A batting tee rights itself because the point of its rubber base is heavy. This part is the weight inside that point: at least 75 g, fully held by the rubber, with about 2 mm of cover above, below and at the sides.

Distances are from the pole's axis, at ground level. The base's two slanting edges meet at a right angle 185 mm out and are bevelled at 33 degrees from a 1 mm lip. The top is 6 mm high at 100 mm and rises evenly toward 14 mm at 159 mm. The rubber folds at the 100 mm line, so stay at least 10 mm behind it.

Two tapered mould pins, 5.7 mm across, locate the weight at 151 and 126 mm. It lies on their 8 mm shoulders and on two 8 mm rests, at 133 mm and 25 mm to each side, all 2 mm high. These leave four openings in the cover below. The rubber shrinks toward the pin at 151 mm as it cools. The plate is bent and struck for years, often wet. Quantity: 60,000 a year.

Room is shallow, so the weight has to be dense: mild steel S235, blanked and pierced from 4 mm strip. With 2 mm of rubber below, its top is at 6 mm. The base is 8 mm high at 115 mm from the axis, so the back edge goes there, 15 mm behind the fold.

The outline is a right-angled triangle, 52 mm long and 97 mm wide over its rounded corners, which follows the base's edges. It weighs 84 g. Corners of 4 mm radius, and edges rounded by tumbling, keep the steel from cutting the rubber.

A 6 mm round hole fits the pin at 151 mm. The other pin gets a slot, 9 x 6 mm, so that differences in pitch do not jam the part. Four more 6 mm holes near the back edge let rubber run through and tie the two skins together, should the bond fail. Phosphate and bonding agent hold the rubber and keep out rust. At the four openings that the pins and rests leave, this coat is all that keeps water off the steel, so it must cover the whole part, the walls of the holes too.

The model, in FreeCAD:

```python
"""Ballast. The origin is the round pin hole, on the underside: 151 mm from the pole's axis and 2 mm above the ground. +x looks toward the base's point."""

import FreeCAD as App
import Part
from FreeCAD import Vector

BALLAST_L, BALLAST_BACK, BALLAST_T, BALLAST_R = 54, 36, 4, 4
KEY_D, KEYS = 6, [(-27, y) for y in (-30, -15, 15, 30)]  # rubber runs through these holes and ties the two skins together
PIN_HOLE_D, SLOT_X, SLOT_L = 6, -25, 9  # the hole and a slot locate it on two tapered pins of the mould


outline = Part.makePolygon([
    Vector(-BALLAST_BACK, -BALLAST_L, 0),
    Vector(BALLAST_L - BALLAST_BACK, 0, 0),
    Vector(-BALLAST_BACK, BALLAST_L, 0),
    Vector(-BALLAST_BACK, -BALLAST_L, 0),
])
ballast = Part.Face(outline).extrude(Vector(0, 0, BALLAST_T))
corners = [e for e in ballast.Edges if abs(e.tangentAt(e.FirstParameter).z) > 0.9]
ballast = ballast.makeFillet(BALLAST_R, corners)

r = PIN_HOLE_D / 2
x0, x1 = SLOT_X - SLOT_L / 2 + r, SLOT_X + SLOT_L / 2 - r
slot = Part.Wire([
    Part.LineSegment(Vector(x0, -r, 0), Vector(x1, -r, 0)).toShape(),
    Part.Arc(Vector(x1, -r, 0), Vector(x1 + r, 0, 0), Vector(x1, r, 0)).toShape(),
    Part.LineSegment(Vector(x1, r, 0), Vector(x0, r, 0)).toShape(),
    Part.Arc(Vector(x0, r, 0), Vector(x0 - r, 0, 0), Vector(x0, -r, 0)).toShape(),
])

holes = [
    Part.makeCylinder(PIN_HOLE_D / 2, BALLAST_T),
    Part.Face(slot).extrude(Vector(0, 0, BALLAST_T)),
]
holes += [Part.makeCylinder(KEY_D / 2, BALLAST_T, Vector(x, y, 0)) for x, y in KEYS]

result = ballast.cut(holes)
Part.show(result)
```
